Where a cross bar under a spray tank meets a leg of the aircraft, a joint must carry the bar and let it go again, since the tank comes out that way. From the point where the two axes cross, the leg, an 18 mm tube, leans 15° inboard as it rises, has a 3.2 mm fore-and-aft cross hole there and is free for 15.5 mm up and down; the bar, also 18 mm, runs level inboard, starts 17 mm out and has an upright 4.2 mm hole at 26 mm. A 28 mm foam pad for the tank starts 16.5 mm up the leg, and a lug of the side rail's joint, 13 mm fore or aft of the leg's axis, rises to 10 mm below the crossing. At a 2 g landing the joint takes 49 N down and 41 N fore or aft, it is wetted with spray mix, and 600 are made a year.

The bar has to leave fore or aft while the leg stays put, so the joint is a closed ring on the leg with two open jaws for the bar. One upright M4 screw through jaws and bar locks it. The nut sits in a 7.2 mm hexagon pocket on top, so a single tool from below is enough.

The ring is 25 mm outside and 30 mm long, with an 18.25 mm bore, and an M3 bolt through the leg fixes its height and angle. The jaws are 6 mm thick and 18 mm wide. With all 49 N at the tip, the lower one sees 49 x 17.5 / 108 = 8 MPa, which is low for PA12.

Two neighbours stand close. The upper jaw meets the leaning leg aslant and reaches 19.4 mm up it at the foam pad's rim, 2.9 mm into the pad, so the pad's designer is asked to take 4 mm off its lower end, which leaves 1.1 mm between them. A ring 26 mm outside would just touch the lug of the side rail's joint, with nothing left for the tolerance of sintering. At 25 mm it clears the lug by 0.5 mm and keeps a wall of 3.4 mm.

A mould would need a slide at 15°, and 600 pieces a year do not pay for it. Sintering makes the slanted bore, the jaws and the nut pocket in one go.

The model, in CadQuery:

```python
"""Slanted tee. A ring bolted to the leg, with two level jaws that point inward along y."""

import math
import cadquery as cq

SPLAY = 15
CROSS_GAP = 17
RING_D, RING_BORE, RING_FLATS, RING_LONG = 25, 18.25, 24, 30  # the ring that is bolted to the leg; it clears the lug of the side rail's joint by 0.5
JAW_T, JAW_W, JAW_BOLT, JAW_NUT = 6, 18, 26, (7.2, 2)  # a cross bar lies between two jaws, and slides out when its screws are drawn


def sin(a):
    return math.sin(math.radians(a))


def cos(a):
    return math.cos(math.radians(a))


def bolt_seat(body):
    """Holes for M3 bolts through a ring, along the part's x axis, with a flat for head and nut."""
    bolt = cq.Workplane("YZ").circle(3.2 / 2).extrude(RING_D, both=True)
    head = cq.Workplane("YZ").workplane(offset=RING_FLATS / 2).circle(8 / 2).extrude(2)
    nut = cq.Workplane("YZ").workplane(offset=-RING_FLATS / 2).circle(8 / 2).extrude(-2)
    return body.cut(bolt).cut(head).cut(nut)


leg = cq.Plane(origin=(0, 0, 0), xDir=(1, 0, 0), normal=(0, sin(SPLAY), cos(SPLAY)))
high, reach = RING_BORE / 2 + JAW_T, JAW_BOLT + 7

jaws = (
    cq.Workplane("XY")
    .box(JAW_W, reach, 2 * high, centered=(True, False, True))
    .edges("|Z and >Y")
    .fillet(7)
)
gap = (
    cq.Workplane("XY")
    .box(2 * JAW_W, reach + 1 - (CROSS_GAP - 1.5), RING_BORE, centered=(True, False, True))
    .edges("|X and <Y")
    .fillet(1)
    .translate((0, CROSS_GAP - 1.5, 0))
)
ring = cq.Workplane(leg).circle(RING_D / 2).extrude(RING_LONG / 2, both=True)
bore = cq.Workplane(leg).circle(RING_BORE / 2).extrude(RING_LONG, both=True)

tee = bolt_seat(jaws.cut(gap).union(ring).cut(bore))

jaw_top = cq.Workplane("XY", origin=(0, JAW_BOLT, high))
tee = tee.cut(jaw_top.circle(4.2 / 2).extrude(-2 * high))
tee = tee.cut(jaw_top.polygon(6, JAW_NUT[0] / cos(30)).extrude(-JAW_NUT[1]))

result = tee
```
